A regulator pin of 3.18 mm diameter has to be joined, detachably, to an alternator lead with 8 mm² of copper strands, 3.6 mm across. The connection carries 40 A rms on a vibrating motorcycle and is opened only for repairs. Taking the end of the lead's jacket as datum, the part may reach 19 mm forward. From 7 mm on it lies inside a metal tube of 4.6 mm bore, which it must not touch when the pin is in. Behind that, from 0.5 to 6 mm, the same seamless tube is crimped onto it after the lead. Three are needed for each machine, 300,000 a year.

It needs spring and conductivity in one piece, so I choose beryllium copper strip, 0.46 mm thick, stamped and curled. A turned socket would waste most of its metal and still need slitting.

The rear 6 mm is the crimp. It is supplied open, 3.8 mm inside, to take the strands; the model shows it crimped. It closes to 2.9 mm inside, which squeezes the strands' section by 17%, and shuts the seam there. The tube crimped over it keeps the springy strip from opening again.

In front, the tube has a 3.3 mm bore. The seam and two slits, 0.6 mm wide and 9 mm long, divide it into three nearly equal fingers. They narrow to a 2.95 mm throat, so the pin spreads each by 0.115 mm; I estimate 7 N a finger, to be tested. The last 0.8 mm opens out again to guide the pin.

With the pin in, the finger tips measure just under 4.5 mm across and stay clear of the 4.6 mm tube. The whole contact is 19 mm long, and is silver plated over nickel.

The model, in CadQuery:

```python
"""Socket contact. A curled socket with three spring fingers that the regulator's pin spreads; the crimp shuts its seam."""

from math import pi, sqrt
import cadquery as cq

CRIMPED_D = 2.9  # the strands as crimped, their section reduced by 17%
PIN_D = 3.18
CONTACT_L = 19
CONTACT_T = 0.46
CONTACT_BORE = 3.3
CRIMP_L = 6
THROAT_D = PIN_D - 0.23  # each finger presses with about 7 N
SEAM, SLITS, SLIT_W, SLIT_L = 10, (120, 240), 0.6, 9


def crimped_r(outside, bore, copper):
    """Outer radius of a barrel once it is closed on so many mm2."""
    return round(sqrt((outside**2 - bore**2) / 4 + copper / pi), 2)


def contact_wall():
    """Inner r, outer r, z: crimp, body, throat, lead-in."""
    crimp = crimped_r(CONTACT_BORE + 2 * CONTACT_T, CONTACT_BORE, pi * CRIMPED_D**2 / 4)
    socket = [(CONTACT_BORE, CRIMP_L + 1), (CONTACT_BORE, CONTACT_L - SLIT_L), (THROAT_D, CONTACT_L - 0.8), (CONTACT_BORE, CONTACT_L)]
    return [(CRIMPED_D / 2, crimp, z) for z in (0, CRIMP_L)] + [(d / 2, d / 2 + CONTACT_T, z) for d, z in socket]


def curled(wall, wrap=1):
    """The strip goes round by this share of what it does once it is closed."""
    arc = (360 - SEAM) * wrap
    curl = (
        cq.Workplane("XZ")
        .polyline([(outer, z) for _, outer, z in wall] + [(inner, z) for inner, _, z in wall[::-1]])
        .close()
        .revolve(arc, (0, 0, 0), (0, 1, 0))
        .rotate((0, 0, 0), (0, 0, 1), 180 - arc / 2)
    )
    slit = cq.Workplane("XY").box(4 * CONTACT_T, SLIT_W, 2 * SLIT_L).translate((CONTACT_BORE / 2, 0, CONTACT_L))
    for a in SLITS:
        curl = curl.cut(slit.rotate((0, 0, 0), (0, 0, 1), 180 + (a - 180) * wrap))
    return curl


socket, (inner, outer, _) = curled(contact_wall()), contact_wall()[0]
contact = cq.Workplane("XY").circle(outer).circle(inner).extrude(CRIMP_L).union(socket)

result = contact
```
